A camera drone carries its GPS and compass on a mast behind the body, clear of the motor currents, and this plate holds the mast out there. Measured from the aircraft's centre, tail at +y, it lies on a main plate that ends at y 119 and takes M3 screws at (±22, 114) and (0, 87); the mast's foot has M3 screws at (0, 154) and (0, 165), and a buzzer's bracket hangs below on M3 screws at (±17, 170). The mast and GPS weigh about 40 g and reach 147 mm above the plate, under up to 3 g of acceleration; their 4 mm lead runs forward along the top and must be tied down near y 131. The yearly need is fifty.

The plate is a short cantilever with a light load. At 3 g the mast pulls with 1.2 N, and the worst direction is fore and aft, up to 147 mm above the plate. In 3 mm G10 laminate, with about 27 mm of width left beside the window, that is at most 1.2 × 147 / (27 × 3²/6) = 4.4 MPa.

Strength therefore leaves room for a large window, and routing cuts it in the same pass as the outline. A 3 mm rib stays on the centre line between the window's two halves, and the tie for the GPS lead goes round it. The rest of the window's shape is a mark.

The outline starts as a rounded point ahead of the front screw and widens to about 53 mm at the pair at y 114. It then narrows slightly to the tail, where it ends 5 mm behind the bracket's screws. All seven holes are plain 3.4 mm clearance holes.

The part in build123d (millimetres):

```python
"""Tail plate."""

from build123d import *

PLATE_T = 3
CLEAR = {2: 2.4, 2.5: 2.9, 3: 3.4, 4: 4.5}
STANDOFF_X = 22
STANDOFF_YS = (56, 114)
TAIL_SCREW_Y, BUZZER_SCREW = 87, (17, 170)
TAIL_RIB_HALF = 1.5
MAST_Y = 165
FOOT_SCREW_Y = 154
TAIL_OUTLINE = [(0, 73, 10), (27, 109, 8), (22, 175, 6)]
TAIL_WINDOW = [(TAIL_RIB_HALF, 124.5, 1.8), (10, 124.5, 3), (13.5, 130, 3), (10.5, 136, 2), (16, 144, 1.8), (5, 139, 1), (TAIL_RIB_HALF, 141.5, 1.8)]  # a mark cut through the plate
SIDES = (1, -1)


def two(x, y):
    return [(x, y), (-x, y)]


def both_halves(half):
    return half + [(-x, y, r) for x, y, r in reversed(half) if x]


def outline(corners):
    """A sketch through corners (x, y, radius), each rounded by its own radius."""
    with BuildSketch(mode=Mode.PRIVATE) as sketch:
        with BuildLine():
            FilletPolyline(*[c[:2] for c in corners], radius=[c[2] for c in corners], close=True)
        make_face()
    face = sketch.face()
    return face if face.normal_at().Z > 0 else -face


TAIL_STANDOFFS = two(STANDOFF_X, STANDOFF_YS[1])

with BuildPart() as part:
    extrude(outline(both_halves(TAIL_OUTLINE)), PLATE_T)
    for side in SIDES:
        extrude(outline([(side * x, y, r) for x, y, r in TAIL_WINDOW]), PLATE_T, mode=Mode.SUBTRACT)
    with Locations(*TAIL_STANDOFFS, *two(*BUZZER_SCREW), (0, TAIL_SCREW_Y), (0, FOOT_SCREW_Y), (0, MAST_Y)):
        Hole(CLEAR[3] / 2)

result = part.part
```
